- The body of a servo motor built onto the back of a robot shoulder's reducer. 400 a year.
- Datum: the reducer's back face, which has a Ø88 recess 3.2 mm deep and four M4 threads on Ø97.
- Stator: steel, Ø85 × 44 mm, starting 8 mm behind the datum. Peak torque 7.8 N m; it must stay gripped at 95 °C.
- Shaft: bearing 12 × 21 × 5, starting 2 mm behind the datum. A 12 × 19 × 4 seal ahead of it holds back the reducer's grease.
- Rear: an end shield closes it 54.5 mm behind the datum, and long M4 screws tie shield and body to the reducer.
- The finished drive slides in through a Ø108 bore.

Stator and bearing must share one axis, so I turn the body from 6061-T6 bar with both seats open to the rear. Aluminium also carries the stator's heat outward.

It grows more than steel, though: 12 × 10⁻⁶ × 75 K × 85 = 0.077 mm by 95 °C. I bore the seat to Ø84.88, so 0.12 mm of interference cold leaves about 0.04 mm hot. The body is warmed to drop the stator in, against a step 8 mm behind the datum.

Outside it is Ø106, 1 mm clear of the bore all round. That leaves 10.5 mm of wall, which the four Ø4.5 tie holes pass through lengthwise. A Ø87.98 spigot centres the body in the reducer. Its groove takes a 1 mm O-ring against grease, and its bore takes the shaft seal.

The part in CadQuery (millimetres):

```python
"""J2 motor housing."""

import cadquery as cq

SLIP = 0.02  # the play of a bearing's second ring, which is pushed in by hand and floats or is bonded
GROOVE = {1: (0.75, 1.3), 1.5: (1.15, 2), 2: (1.5, 2.7)}  # an O-ring's cord: the depth it is squeezed to, and its groove's width
CLEARANCE = {2: 2.4, 2.5: 2.9, 3: 3.4, 4: 4.5, 5: 5.5, 6: 6.6, 10: 11}
ROTOR_BEARING, ROTOR_SEAL = (12, 21, 5), (12, 19, 4)  # 6801
stator_d, shrink, stack, motor_d, pilot, ties = 85, 0.12, 36, 106, 88, (97, 4, 4)
FRONT_BEARING = 2
ROTOR_FROM = 12
END_TURNS = 4
SHIELD_GAP = 2.5
PILOT_DEPTH = 3
SPIGOT_O_RING = (1, -1.5)  # cord and z


def stepped(start, steps, inside=False):
    """The (radius, z) line of a turned outside or bore, with a lead-in chamfer on each open edge."""
    way, line = -1 if inside else 1, []
    for k, (d, to) in enumerate(steps):
        begin = steps[k - 1][1] if k else start
        for z, other, inward in ((begin, k - 1, 1), (to, k + 1, -1)):
            drop = way * (d - steps[other][0]) / 2 if 0 <= other < len(steps) else 1
            c = 0.3 if drop >= 0.9 and to - begin > 0.8 else 0
            line += [(d / 2 - way * c, z), (d / 2, z + inward * c)][::inward] if c else [(d / 2, z)]
    return line


def revolved(points):
    return cq.Workplane("XZ").polyline(points).close().revolve(360, (0, 0, 0), (0, 1, 0))


def band(bore, d, start, stop):
    """A plain ring."""
    return revolved([(bore / 2, start), (d / 2, start), (d / 2, stop), (bore / 2, stop)])


def gland(bore, cord, z):
    """An O-ring's groove on a spigot that goes into this bore."""
    depth, width = GROOVE[cord]
    return band(bore - 2 * depth, bore, z - width / 2, z + width / 2)


shield = ROTOR_FROM + stack + END_TURNS + SHIELD_GAP

outer = [(pilot - SLIP, 0), (motor_d, shield)]
inner = [
    (ROTOR_SEAL[1], 1),
    (17, FRONT_BEARING),
    (ROTOR_BEARING[1] + SLIP, FRONT_BEARING + ROTOR_BEARING[2]),
    (stator_d - 4, ROTOR_FROM - END_TURNS),
    (stator_d - shrink, shield),
]
body = revolved(stepped(-PILOT_DEPTH, outer) + stepped(-PILOT_DEPTH, inner, True)[::-1])
body = body.cut(gland(pilot, *SPIGOT_O_RING))

# tie bolt holes
ties_d, count, bolt = ties
result = (
    body.copyWorkplane(cq.Workplane("XY", origin=(0, 0, shield)))
    .polarArray(ties_d / 2, 45, 360, count)
    .hole(CLEARANCE[bolt])
)
```
